Each joint of a robot reads its motor's angle with a sensor board held over a magnetic ring. Needed is the support for that board.

Datum: motor axis, and the tops of three posts as z = 0.
- Posts: M3, hexagon 5.5 mm, at 36 mm radius and 60°, 180° and 300°. Further posts screw on from above.
- Board: 48 mm across, 2 mm thick, held by three M2.5 × 5 screws at 20.5 mm radius on the same angles. Sensors under it stand 0.9 mm down and need a 0.4 mm gap to the ring.
- Ring: 30 mm across, spinning, its upper face at z = 1.7 and adjustable by 0.8 mm either way.
- A fixed solenoid, 12 mm across, passes through at 26 mm radius and 120°.
- Nothing may reach beyond 41 mm radius.

Apart from what passes from post to post, there is no load but the board's weight and the arm's motion. Quantity: 24,000 a year.

The ring's face at 1.7 mm, plus gap and sensor, puts the board's underside at z = 3. A flat 3 mm plate gives exactly that, and the ring turns inside its bore. The bore is 31.6 mm, 0.8 mm clear all round.

The same thickness gives the M2.5 screws 3 mm of thread after the 2 mm board, more than six turns, so no nuts are needed.

The plate is a disc of 52 mm with three arms, 11 mm wide, out to the posts. They end at 40.5 mm radius, inside the limit. Between two arms a notch lets the solenoid through with 0.7 mm clearance toward the axis. It leaves 3.5 mm of metal to the bore.

Everything lies in one plane, and the number is high, so a progressive die pierces and blanks it from 5052-H32 sheet. Only the three M2.5 holes are drilled and tapped afterwards: their 2.05 mm core is narrower than the sheet is thick, too slim for a plain punch. Aluminium does not draw the ring's field away from the sensors.

The model, in CadQuery:

```python
"""Encoder carrier."""

from math import cos, radians, sin, tan
import cadquery as cq

CLEAR = {2.5: 2.9, 3: 3.4, 4: 4.5, 5: 5.5, 6: 6.6, 8: 9, 12: 13.5}

POST_R = 36
POST_ANGLES = (60, 180, 300)
CARRIER = 3
CARRIER_R, CARRIER_BORE_R, EAR_R = 26, 15.8, 5.5
ENCODER_SCREW_R = 20.5
ENCODER_SCREW_ANGLES = POST_ANGLES
SOLENOID_R = 26
SOLENOID_ANGLE = 120
SOLENOID_D = 12


def polar(r, angle):
    return (r * cos(radians(angle)), r * sin(radians(angle)))


def corners(profile):
    """The corner arcs (start, middle, end) of a closed flat profile of (x, y, radius) points."""
    arcs = []
    for before, here, after in zip(profile[-1:] + profile[:-1], profile, profile[1:] + profile[:1]):
        p, r = cq.Vector(*here[:2]), here[2]
        u, v = (cq.Vector(*before[:2]) - p).normalized(), (cq.Vector(*after[:2]) - p).normalized()
        half = u.getAngle(v) / 2
        back = r / tan(half)
        arcs.append((p + u * back, p + (u + v).normalized() * (r / sin(half) - r), p + v * back))
    return arcs


def outline(profile):
    """The closed wire of a profile, its corners rounded."""
    arcs = corners(profile)
    wire = cq.Workplane("XY").moveTo(arcs[-1][2].x, arcs[-1][2].y)
    for start, middle, end in arcs:
        wire = wire.lineTo(start.x, start.y).threePointArc((middle.x, middle.y), (end.x, end.y))
    return wire.close()


def swung(points, angle):
    c, s = cos(radians(angle)), sin(radians(angle))
    return [(x * c - y * s, x * s + y * c, r) for x, y, r in points]


def spider_outline(r, ear):
    """A disc with an arm to each of the three posts."""
    end, side = POST_R + ear, r / cos(radians(15))
    arm = [(r, -EAR_R, 4), (end, -EAR_R, 5), (end, EAR_R, 5), (r, EAR_R, 4), *[(*polar(side, a), r - 6) for a in (45, 75)]]
    return [p for a in POST_ANGLES for p in swung(arm, a)]


def carrier_outline():
    """The spider, with a notch round the solenoid between two of its arms."""
    points, floor = spider_outline(CARRIER_R, 4.5), SOLENOID_R - SOLENOID_D / 2 - 0.7
    notch = swung([(CARRIER_R - 1, -7.5, 1.5), (floor, -4, 3), (floor, 4, 3), (CARRIER_R - 1, 7.5, 1.5)], SOLENOID_ANGLE)
    return [*points[:4], *notch, *points[6:]]


result = (
    outline(carrier_outline())
    .extrude(CARRIER)
    .faces(">Z")
    .workplane(origin=(0, 0, 0))
    .hole(2 * CARRIER_BORE_R)
    .pushPoints([polar(POST_R, a) for a in POST_ANGLES])
    .hole(CLEAR[3])
    .pushPoints([polar(ENCODER_SCREW_R, a) for a in ENCODER_SCREW_ANGLES])
    .hole(2.5)
)
```
